- Supports a robot's battery, which slides in from the rear through a doorway, and stops it at the front.
- Datum: chassis floor, under the middle of the seated battery; x to the rear, z up.
- Battery: 170 x 130 x 80 mm, 2.7 kg, underside at z = 14.5, which is 1 mm above the doorway's lower edge. It needs air beneath it.
- Front stop: works through a pad of soft closed-cell EPDM foam, 4 thick, 120 wide and 25 high, centred 25 above the battery's underside and squeezed to 2.7 mm.
- Floor threads: M4 at (-60, ±78) and (30, ±78). Two hold-down straps share them and stand on this part, reaching out to y = ±86.
- Rear wall: inner face at x = 84.6.
- Jolts of 3 g: 80 N down or forward.
- Inside the chassis. Five a year.

The battery needs a raised track, a stop and somewhere for its straps to stand. One folded sheet gives all three: 5052, 1.5 mm, laser-cut and bent to a hat section.

The crown brings the top to z = 14.5, 1 mm above the doorway's edge, so the seated pack does not rest on that edge. The feet reach y = ±86, and the straps' feet lie on them under the same four screws. The track ends at x = 81, 3.6 mm short of the rear wall.

At the front a tongue 122 mm wide folds up as the stop. Its face is at x = -87.7, which leaves the pad its 2.7 mm. It rises 40.5 mm above the track, just past the pad's top edge. The squeezed pad presses on it all the time, with up to about 150 N (0.05 MPa on 3000 mm²), and a forward jolt adds at most 80 N. Together they bend it with 230 N x 25 mm over 45.8 mm³, or 126 MPa. 5052-H32 typically yields at about 190 MPa, so the tongue stands it.

A 120 x 84 mm window lets air reach the cells and leaves a bearing strip along each side.

CAD program (CadQuery, mm):

```python
"""Battery tray. A plinth 1 mm above the doorway's lower edge: the battery slides along it, under the straps, up to its lip."""

import cadquery as cq

FLOOR_Z = 90
SKIN = 1.5
SILL_Z = 105
FLOOR_TOP = FLOOR_Z + SKIN
BATTERY = (170, 130, 80)
BATTERY_TRAY_W = 172
BATTERY_LIP = 42
BATTERY_WINDOW = (120, 84)
STRAPS_X = (-60, 30)
STRAP_Y = 78
PAD = (120, 25, 4)
PAD_SQUEEZE = 1.3
PAD_GAP = PAD[2] - PAD_SQUEEZE
BATTERY_Z = SILL_Z + 1
CLEAR = {3: 3.4, 4: 4.5, 5: 5.5, 6: 6.6, 8: 9}  # ISO 273
SIDES = (-1, 1)


def rounded(sketch, point, radius):
    return sketch.reset().vertices(cq.selectors.NearestToPointSelector(point.toTuple())).fillet(radius)


def strip(plane, points, t):
    """The section of a bent sheet: the points trace one face, and the metal lies to their left."""
    near = [cq.Vector(*p) for p in points]
    left = [cq.Vector(a.y - b.y, b.x - a.x).normalized() for a, b in zip(near, near[1:])]
    far = [p + (m + n) * (t / (1 + m.dot(n))) for p, m, n in zip(near, left[:1] + left, left + left[-1:])]
    section = cq.Sketch().polygon([*near, *far[::-1], near[0]])
    for p, q, m, n in zip(near[1:], far[1:], left, left[1:]):
        outer, inner = (p, q) if m.cross(n).z > 0 else (q, p)
        section = rounded(section, outer, 2 * t)
        section = rounded(section, inner, t)
    return cq.Workplane(plane).placeSketch(section.reset())


foot, leg, top = BATTERY_TRAY_W / 2, BATTERY[1] / 2 - 1, BATTERY_Z - FLOOR_TOP - SKIN
lip, end = -BATTERY[0] / 2 - PAD_GAP - SKIN, BATTERY[0] / 2 - 4

plinth = strip("YZ", [(-foot, 0), (-leg, 0), (-leg, top), (leg, top), (leg, 0), (foot, 0)], SKIN).extrude(end, both=True)
stop = strip("XZ", [(lip, top + BATTERY_LIP), (lip, top), (0, top)], SKIN).extrude(PAD[0] / 2 + 1, both=True)
holes = (
    cq.Workplane("XY")
    .pushPoints([(x, s * STRAP_Y) for x in STRAPS_X for s in SIDES])
    .circle(CLEAR[4] / 2)
    .extrude(3)
)
# lets air under the cells
window = (
    cq.Workplane("XY", origin=(0, 0, top))
    .rect(*BATTERY_WINDOW)
    .extrude(SKIN)
    .edges("|Z")
    .fillet(12)
)

result = plinth.union(stop).cut(holes).cut(window)
```
